- Design the spindle that joins a motor's spinning bell to its bearings and holds the propeller down. It turns at up to 8,700 rpm.
- Heights run from the lower bearing's bottom face. Bearings, 12 mm bore and 8 mm wide: 0 and 50.5. Bell cap, 12 mm bore: 65.5 to 74.5. Propeller boss, 12 mm bore with a 4 mm keyway: up to 106.5. Propeller hub, 12 mm bore: up to 124.5. Washer and springs: up to 134.2, then an M10 nut 11.4 high.
- A 5 mm collar under the lower bearing is drawn up by an M6 screw.
- Loads: 376 N of lift; 7.8 kN of nut clamp. The bell is held by hand while the nut is tightened.
- The spacer between the bearings is 12.1 mm inside.
- 48 a year, used outdoors.

Bearings, cap, boss and propeller all have a 12 mm bore, so the fits do the sorting. The bearing seats are ground to 12.006, the cap's seat to 12.025 for a press fit, and the stem above to 11.985, so that boss and propeller slide on. Between the bearings it is relieved to 11.8, so that it isn't forced through the upper ring over its whole length.

A 16 mm shoulder between upper bearing and cap works both ways: the nut clamps the cap against it, and the collar clamps the bearings against it. The lower end stops 0.5 mm inside the bearing, so the collar presses on the ring and not on the shaft.

The upper bearing's seat and the cap's seat each end against this shoulder in an undercut, 2 mm wide and 0.4 mm deep, with a 0.3 mm corner radius. A grinding wheel can't reach into a sharp corner: the radius that it leaves would hold the cap's sharp-edged bore off the shoulder, and a sharp corner is where a spinning shaft cracks. The undercut's own radius ends 0.1 mm inside the 12 mm bore, so the cap sits flat. Bearing and cap each keep 6 mm of ground seat.

A keyseat for a 4 × 4 × 20 key ties the shaft to the boss, so holding the bell holds it against the nut.

The material is 42CrMo4, turned, hardened to 34 HRC and then ground. The M10 thread sees 7,800 / 58 = 134 MPa, and the cap's undercut, 11.2 mm across, 7,800 / 98.5 = 79 MPa. Bare 42CrMo4 rusts outdoors, and plating would spoil the ground fits, so the shoulder's rim, the stem and the thread get a thin film of anti-rust wax at assembly, and stem and thread again whenever the propeller has been off. The propeller hub has only 0.015 mm of play on the stem and would push a thicker film down onto the boss, so the stem is wiped until only a trace is left before the propeller goes on. Wax is kept off the hub's faces, which drive by friction.

CAD program (build123d, mm):

```python
"""Shaft. Pressed into the cap and keyed to the boss, so that holding the bell holds it against the propeller's nut.

z = 0 lies 6.5 mm below the lower bearing's bottom face, from which the brief's heights run.
"""

from build123d import *

BELL_Z = (16, 81)
RIM = 9
BEARING_BORE = 12
BEARING_WIDTH = 8
BEARING_Z = (6.5, 57)
SHOULDER_D, SHAFT_Z, SHAFT_TAP_DEPTH = 16, (7, 155), 17
KEY_WIDTH = 4
KEY_LENGTH = 20
KEY_Z = 97
KEYSEAT_R = 3.5
CAP_Z = BELL_Z[1] - RIM
BOSS_TOP = 113
PROP_HUB_T = 18
X = Vector(1, 0, 0)
Z = Vector(0, 0, 1)


def facing(at, out):
    """A place at a point, with its z along a direction; a hole there is cut the opposite way."""
    return Plane(at, z_dir=out).location


def turned(profile):
    """A round piece from its half section (radius, height)."""
    with BuildPart() as piece:
        with BuildSketch(Plane.XZ):
            Polygon(*profile, align=None)
        revolve(axis=Axis.Z)
    return piece.part


SPACER_Z = BEARING_Z[0] + BEARING_WIDTH
JOURNAL_D, RELIEF_D, CAP_SEAT_D, STEM_D = BEARING_BORE + 0.006, BEARING_BORE - 0.2, BEARING_BORE + 0.025, BEARING_BORE - 0.015
THREAD_D, THREAD_Z, SHOULDER_Z = 10, BOSS_TOP + PROP_HUB_T - 4, BEARING_Z[1] + BEARING_WIDTH
SHAFT_FOOT = [(JOURNAL_D / 2 - 1.2, SHAFT_Z[0]), (JOURNAL_D / 2, SHAFT_Z[0] + 1.2)]
SHAFT_RELIEF = [(JOURNAL_D / 2, SPACER_Z + 1), (RELIEF_D / 2, SPACER_Z + 2), (RELIEF_D / 2, BEARING_Z[1] - 2), (JOURNAL_D / 2, BEARING_Z[1] - 1)]
UNDERCUT_D, UNDERCUT_WIDTH, UNDERCUT_R = BEARING_BORE - 0.8, 2, 0.3  # lets the grinding wheel run out; the corner's radius stays inside the cap's bore
SHAFT_SHOULDER = [(JOURNAL_D / 2, SHOULDER_Z - UNDERCUT_WIDTH), (UNDERCUT_D / 2, SHOULDER_Z - UNDERCUT_WIDTH / 2), (UNDERCUT_D / 2, SHOULDER_Z), (SHOULDER_D / 2, SHOULDER_Z)]
SHAFT_HEAD = [(SHOULDER_D / 2, CAP_Z), (UNDERCUT_D / 2, CAP_Z), (UNDERCUT_D / 2, CAP_Z + UNDERCUT_WIDTH / 2), (CAP_SEAT_D / 2, CAP_Z + UNDERCUT_WIDTH), (CAP_SEAT_D / 2, BELL_Z[1] - 1), (STEM_D / 2, BELL_Z[1]), (STEM_D / 2, THREAD_Z - 1), (THREAD_D / 2, THREAD_Z),
              (THREAD_D / 2, SHAFT_Z[1] - 1), (THREAD_D / 2 - 1, SHAFT_Z[1])]


def key_shape():
    """The parallel key's outline, on its keyseat's floor."""
    with BuildSketch(Plane((KEYSEAT_R, 0, KEY_Z), Z, X)) as shape:
        SlotOverall(KEY_LENGTH, KEY_WIDTH)
    return shape.sketch


with BuildPart() as shaft:
    add(turned([(0, SHAFT_Z[0]), *SHAFT_FOOT, *SHAFT_RELIEF, *SHAFT_SHOULDER, *SHAFT_HEAD, (0, SHAFT_Z[1])]))
    # The undercuts' corners, at the shoulder's two faces
    fillet([e for e in shaft.edges().filter_by(GeomType.CIRCLE) if SHOULDER_Z - 0.1 < e.center().Z < CAP_Z + 0.1 and e.radius < SHOULDER_D / 2 - 1], UNDERCUT_R)
    extrude(key_shape(), KEY_WIDTH, dir=X, mode=Mode.SUBTRACT)
    with Locations(facing((0, 0, SHAFT_Z[0]), -Z)):
        Hole(3, depth=SHAFT_TAP_DEPTH)  # M6

result = shaft.part
```
